- Corner of a sliding wall in an antistatic circuit-board rack; moves along x on a steel plate.
- Datum: x back from the groove floor, y outward from the upright's centre, z from the plate.
- Upright: 40×16 mm tube, 1.2 mm wall, centred at x 9.9, ending at z 22.3; 4.5 mm holes in its back at z 31.3 and 41.8.
- Crosspiece behind it: same holes, plus a 3 mm locating hole at z 20.8.
- 4.9 mm shafts: one along y at x 9.9, z 10.55, running inboard; one along z at x 9.9, y 9.3.
- Their 16.6 mm pinions fill y -20 to -8 and z 3 to 15. Track: y -20 to 14.
- Lock: 6 mm rod at x 14.5, y 28, inside a 7.6 mm spring; a cam presses at z 9 with about 300 N. Its open lever stops at x 21.5. Under the plate a clamp flange takes the rod's pull; its neck, 8 mm along x by 6 mm, rises through the plate to z 1.6, bears the spring and must not turn.
- Carries 50 N of boards, drains charge, sees 80 °C.
- 20,000 yearly.

One piece has to locate two shafts, an upright and a lock, so it is injection moulded, with slides. Conductive polycarbonate passes charge to the plate and is stiffer at 80 °C than polypropylene, which matters under the cam.

An arch straddles the track. Its roof at 19.3 mm clears the horizontal shaft's pinion, whose tips reach 10.55 + 8.3 = 18.85 mm. Both 5 mm shaft bores are drilled and reamed in one jig, because their positions set the tooth mesh.

A spigot 25.5 mm long enters the upright with 0.2 mm of play a side. It is hollowed from the board side, so the vertical shaft can pass beside the two screw bosses. A flat pad meets the upright's back, so the screws close no gap. A 2.9 mm dowel locates the crosspiece.

The lug takes the cam on 3.5 mm of solid plastic above the spring's seat; the rest is cored to 2.2 mm walls. Its nose stops the open lever, and a toe beneath supports it, so a forced lever pulls the rod straight.

The model, in CadQuery:

```python
"""Right slider."""

import math

import cadquery as cq

HEIGHT = 563
LINE_Y = 109  # centre line of uprights, brackets, sliders and tracks
DRAFT, BOSS_DRAFT = 0.6, 1
PLAY = 0.2
EDGE = 0.5
RIM = 9
SLOT_Y = 137
INSIDE = HEIGHT - 2 * RIM
PANELS = 5
SLOTS = 10
PITCH = 10
PANEL_PITCH = SLOTS * PITCH
STACK = PANELS * PANEL_PITCH
STACK_Z = (INSIDE - STACK) / 2
UPRIGHT_X = 1.9
UPRIGHT_T = 16
UPRIGHT_W = 40
UPRIGHT_WALL = 1.2
FRAME_BACK = UPRIGHT_X + UPRIGHT_T
CROSS_T = 1.5
SCREW_ZS, SPIGOT_L = (9, 19.5), 25.5
DOWEL_Z = -1.5
DOWEL_D = 2.9
RUN = 0.4  # the moving wall is this much lower than the room between the plates
DECK_Z = STACK_Z - RUN / 2
MODULE = 1
TEETH = 14
SHIFT = 0.3
TOOTH_H, PITCH_R = 2.25 * MODULE, MODULE * TEETH / 2
FACE = 8
HUB_L = 4
TRACK_T = 2
STEP_Y = -20
RAIL_TIPS = 3
SHAFT_BORE = 5
AXLE_OFF = PITCH_R + (SHIFT - 1) * MODULE  # from a rack's tips to its pinion's axis
SHAFT_X, SHAFT_Y, SHAFT_Z = UPRIGHT_X + UPRIGHT_T / 2, RAIL_TIPS + AXLE_OFF, TRACK_T + TOOTH_H + AXLE_OFF
PINION_Z = TRACK_T + 1
THRUST_Z = PINION_Z + FACE + HUB_L + 3 * PLAY
ROD_X, ROD_Y, LUG_H, LUG_NOSE = 14.5, SLOT_Y - LINE_Y, 9, 7
SLIDER_WALL, SLIDER_IN, SLIDER_OUT, ARCH_Y = 3, -24.4, 35.5, 18.1
BEARING_D, SPIGOT_WALL, BOSS_D, BOSS_X, PILOT = 10, 3, 8.4, 5, 3
SPRING_BORE, SPRING_SEAT, LUG_WALL = 8.8, 5.5, 2.2
LEVER_W = 14
CAM_OPEN = 6
NUB_X = 9
TOE_L, TOE_H = 11, LUG_H + CAM_OPEN - NUB_X  # the nub also stands on this toe, so a forced lever pulls its rod straight
ROD_D = 6
NECK_L = 8
NECK_TOP = 1.6


def patch(x0, x1, y0, y1):
    """A rectangle by its four sides."""
    return cq.Sketch().push([((x0 + x1) / 2, (y0 + y1) / 2)]).rect(abs(x1 - x0), abs(y1 - y0)).reset()


def level(z):
    """A horizontal workplane at height z."""
    return cq.Workplane("XY", origin=(0, 0, z))


def lever_recess():
    """The room over the slider's lug."""
    depth = DECK_Z - LUG_H
    grow = depth * math.tan(math.radians(DRAFT))  # the recess is widest at the deck
    top = patch(
        SLIDER_WALL - grow,
        2 * ROD_X + grow,
        ROD_Y - LEVER_W / 2 - 2 * PLAY - grow,
        2 * ROD_Y + grow,
    )
    return level(DECK_Z).placeSketch(top).extrude(-depth, taper=DRAFT)


def spigot_channel():
    """The open side of the slider's spigot."""
    half = UPRIGHT_W / 2 - UPRIGHT_WALL - SPIGOT_WALL
    return (
        cq.Workplane("YZ")
        .placeSketch(patch(-half, half, DECK_Z, DECK_Z + SPIGOT_L + 1))
        .extrude(FRAME_BACK - UPRIGHT_WALL - SPIGOT_WALL, taper=DRAFT)
    )


def slider_moulding():
    """A corner of the moving wall: it carries an upright, two shafts and a lock."""
    inset = 2 * (UPRIGHT_WALL + PLAY)
    screws = [(0, DECK_Z + z) for z in SCREW_ZS]

    # An arch over the track, with the clamp lug and its toe on the outer leg
    slider = (
        level(DECK_Z)
        .placeSketch(patch(0, FRAME_BACK, SLIDER_IN, SLIDER_OUT))
        .extrude(-DECK_Z, taper=DRAFT)
    )
    for reach, to in ((TOE_L, 0), (LUG_NOSE, LUG_H)):
        slider = slider.union(
            level(TOE_H)
            .placeSketch(patch(ROD_X, ROD_X + reach, ROD_Y - LEVER_W / 2, ROD_Y + LEVER_W / 2))
            .extrude(to - TOE_H, taper=DRAFT)
        )
    slider = slider.cut(
        level(0)
        .placeSketch(patch(-1, FRAME_BACK + 1, STEP_Y - 2 * PLAY, ARCH_Y))
        .extrude(DECK_Z - SLIDER_WALL, taper=DRAFT)
    )
    slider = slider.faces(">Z[-2]").edges("<Y or >Y").fillet(1)
    slider = slider.cut(lever_recess())

    # Lug and toe are cored from below, and the lug holds the spring and keys the flange's neck
    lug_core = patch(LUG_WALL, ROD_X - LUG_WALL, ARCH_Y + LUG_WALL, SLIDER_OUT - LUG_WALL)
    toe_core = patch(
        ROD_X, ROD_X + TOE_L - LUG_WALL, ROD_Y - LEVER_W / 2 + LUG_WALL, ROD_Y + LEVER_W / 2 - LUG_WALL
    )
    for core, height in ((toe_core, TOE_H), (lug_core, LUG_H)):
        pocket = (
            core.push([(ROD_X, ROD_Y)])
            .circle(SPRING_BORE / 2 + LUG_WALL, mode="s")
            .reset()
            .clean()
            .vertices()
            .fillet(EDGE)
        )
        slider = slider.cut(level(0).placeSketch(pocket).extrude(height - LUG_WALL, taper=BOSS_DRAFT))
    rod = level(0).center(ROD_X, ROD_Y)
    slider = (
        slider.cut(rod.circle(SPRING_BORE / 2).extrude(SPRING_SEAT, taper=BOSS_DRAFT))
        .cut(
            level(0)
            .center(ROD_X, ROD_Y)
            .rect(NECK_L + 3 * PLAY, ROD_D + 3 * PLAY)
            .extrude(NECK_TOP + 1, taper=BOSS_DRAFT)
        )
        .cut(level(0).center(ROD_X, ROD_Y).circle(ROD_D / 2 + PLAY).extrude(LUG_H))
    )

    # Spigot with two screw bosses and a flat seat against the upright's back
    spigot = cq.Sketch().rect(UPRIGHT_T - inset, UPRIGHT_W - inset).vertices().fillet(1)
    slider = (
        slider.union(level(DECK_Z).center(SHAFT_X, 0).placeSketch(spigot).extrude(SPIGOT_L, taper=DRAFT))
        .union(
            level(DECK_Z)
            .placeSketch(patch(SHAFT_X, FRAME_BACK - UPRIGHT_WALL, -BOSS_D, BOSS_D))
            .extrude(SPIGOT_L)
        )
        .cut(spigot_channel())
        .union(
            cq.Workplane("YZ", origin=(FRAME_BACK - SLIDER_WALL, 0, 0))
            .pushPoints(screws)
            .circle(BOSS_D / 2)
            .extrude(BOSS_X + SLIDER_WALL - FRAME_BACK, taper=BOSS_DRAFT)
        )
        .cut(cq.Workplane("YZ").pushPoints(screws).circle(PILOT / 2).extrude(FRAME_BACK))
    )

    # Dowel for the cross member, and boss for the upright shaft
    return slider.union(
        cq.Workplane("YZ", origin=(FRAME_BACK - PLAY, 0, 0))
        .center(0, DECK_Z + DOWEL_Z)
        .circle(DOWEL_D / 2)
        .extrude(CROSS_T + PLAY, taper=BOSS_DRAFT)
    ).union(
        level(DECK_Z - SLIDER_WALL)
        .center(SHAFT_X, SHAFT_Y)
        .circle(BEARING_D / 2)
        .extrude(THRUST_Z + SLIDER_WALL - DECK_Z, taper=BOSS_DRAFT)
    )


moulding = slider_moulding()
slider = moulding.cut(
    level(0).center(SHAFT_X, SHAFT_Y).circle(SHAFT_BORE / 2).extrude(DECK_Z + 1)
).cut(
    cq.Workplane("XZ", origin=(0, SLIDER_IN, 0))
    .center(SHAFT_X, SHAFT_Z)
    .circle(SHAFT_BORE / 2)
    .extrude(-FACE)
)

result = slider
```
